- Turns a crank's motion into the swing of a toy robot's right leg, and limits that swing. Datum: the hip axis.
- The leg turns on a fixed 4 mm steel shaft at the datum. A second fixed 4 mm shaft, the pivot of a link that keeps the foot level, lies 20 mm behind it, at the same height.
- The crank's centre is 10 mm behind and 31 mm above the datum. Its pin is 3.5 mm thick and runs on a 3 mm radius.
- Between the gearbox and the thigh there is a gap of only 2.3 mm.
- The thigh has two round sockets, reaching 13.1 mm in from the part's gearbox side: 7.85 mm wide at the datum, and 8.25 mm wide at 10 mm behind and 7.5 mm below it. A 2.6 mm screw fixes the part through the second.
- Loads: 33 N from the crank at mid-stride, and 1,960 N mm about the hip when a child forces the leg. The crank must not carry the latter beyond its stroke.
- Greased; 100,000 a year.

The 2.3 mm gap allows a plate of 2 mm, moulded in ABS. Its upper slot follows the line from hip to crank and is 3.75 mm wide. The pin's distance from the hip changes by 3 mm each way, and the slot gives 3.3.

The second shaft becomes the stop. It passes through an upright slot 7.8 mm long, which lets the leg swing 1.92 mm at a radius of 20 mm, or 5.5°. The crank's stroke ends at 5.3°, so a leg forced past it meets steel and not the crank. The slot's end then takes 1,960 / 20 = 98 N, about 14 MPa on the 1.7 mm that its chamfer leaves.

Such a thin plate would wobble on the hip shaft. A hub 7.6 mm across therefore reaches into the thigh, whose socket holds it square. Its bore is 13.1 mm long and narrows slightly toward the middle, where it bears on the shaft. A hollow cup beside it takes the screw, and together they carry the torque into the leg. Both slots are chamfered on the gearbox side to lead pin and shaft in.

The part in CadQuery (millimetres):

```python
"""Right leg lever."""

import math
import cadquery as cq

DRAFT, PIN_DRAFT = 0.7, 0.55
LEAD_IN = 0.3
SLIDE = 0.25
CLEAR_D = 2.9
WELL_D = 5.6
SEAT = 2.6  # from the thigh's parting to the ends of hub and cup
LEG_X = 30
HIP_Z = 132
HIP_Y, LINK_Y = -10, 10  # leg and levelling link stand before and behind the body's weight
LINK_BASE = LINK_Y - HIP_Y
CRANK_Z, THROW = 163, 3
LEVER_LEAN = math.degrees(math.atan2(-HIP_Y, CRANK_Z - HIP_Z))
LINK_TRAVEL = LINK_BASE * THROW / math.hypot(HIP_Y, CRANK_Z - HIP_Z)  # of the link along the leg, each way
CROSS_SHAFT_D = 4
CRANK_PIN_D = 3.5
LEVER_SCREW_Z = 124.5
LEVER_X, LEVER_T, LEVER_W, LEVER_HUB_D, LEVER_CUP_D = 14.3, 2, 12, 7.6, 8


def peg(at, d, start, end, draft=DRAFT):
    """A round of diameter d at start, which narrows toward end by the draft."""
    length = abs(end - start)
    tip = d / 2 - length * math.tan(math.radians(draft))
    return cq.Solid.makeCone(d / 2, tip, length, cq.Vector(start, *at), cq.Vector(end - start, 0, 0))


def bore(at, d, start, end, draft=0.0):
    """A hole with a lead-in at its mouth, which lies at start; it narrows toward end by the draft."""
    r, length = d / 2, abs(end - start)
    way = math.copysign(1, end - start)
    profile = [(0, -1), (r + LEAD_IN, -1), (r + LEAD_IN, 0), (r, LEAD_IN), (r - length * math.tan(math.radians(draft)), length), (0, length)]
    return (
        cq.Workplane("XY", origin=(start, *at))
        .polyline([(way * h, r) for r, h in profile])
        .close()
        .revolve(360, (0, 0, 0), (1, 0, 0))
    )


def make_left_leg_lever():
    """The left lever, of which the right one is the mirror image. The hip axis lies at y = -10, z = 132; x = 0 is the thigh's parting, and the robot faces -y. The link's shaft meets the ends of its slot just past the crank's stroke: they are the hip's stops, and take a forced leg off the crank."""
    hip, cup, link = (HIP_Y, HIP_Z), (0, LEVER_SCREW_Z), (LINK_Y, HIP_Z)
    face, lean = LEVER_X - LEG_X, math.radians(LEVER_LEAN)
    lever = (
        cq.Workplane("YZ", origin=(face, 0, 0))
        .polyline([hip, cup, link, (2 * math.sin(lean), CRANK_Z + 2 * math.cos(lean))])
        .close()
        .offset2D(LEVER_W / 2)
        .extrude(LEVER_T)
    )
    crank_slot = (
        cq.Workplane("YZ", origin=(face, 0, CRANK_Z))
        .slot2D(2 * THROW + 0.6 + CRANK_PIN_D + SLIDE, CRANK_PIN_D + SLIDE, 90 - LEVER_LEAN)
        .extrude(LEVER_T)
    )
    link_slot = (
        cq.Workplane("YZ", origin=(face, *link))
        .slot2D(CROSS_SHAFT_D + 2 * LINK_TRAVEL + 0.15, CROSS_SHAFT_D + 0.45, 90)
        .extrude(LEVER_T)
    )
    lever = lever.cut(crank_slot).cut(link_slot)
    rims = [e for slot in lever.faces("<X").val().innerWires() for e in slot.Edges()]
    lever = lever.newObject(rims).chamfer(LEAD_IN)

    lever = lever.union(peg(hip, LEVER_HUB_D, face + 1, -SEAT)).union(peg(cup, LEVER_CUP_D, face + 1, -SEAT))
    for mouth in (face, -SEAT):
        lever = lever.cut(bore(hip, CROSS_SHAFT_D + SLIDE, mouth, (face - SEAT) / 2, PIN_DRAFT))
    screw_hole = cq.Workplane("YZ", origin=(face, *cup)).circle(CLEAR_D / 2).extrude(-face)
    return lever.cut(peg(cup, WELL_D - 0.2, -SEAT - 1.5, face - 1, -DRAFT)).cut(screw_hole)


result = make_left_leg_lever().mirror("YZ")
```
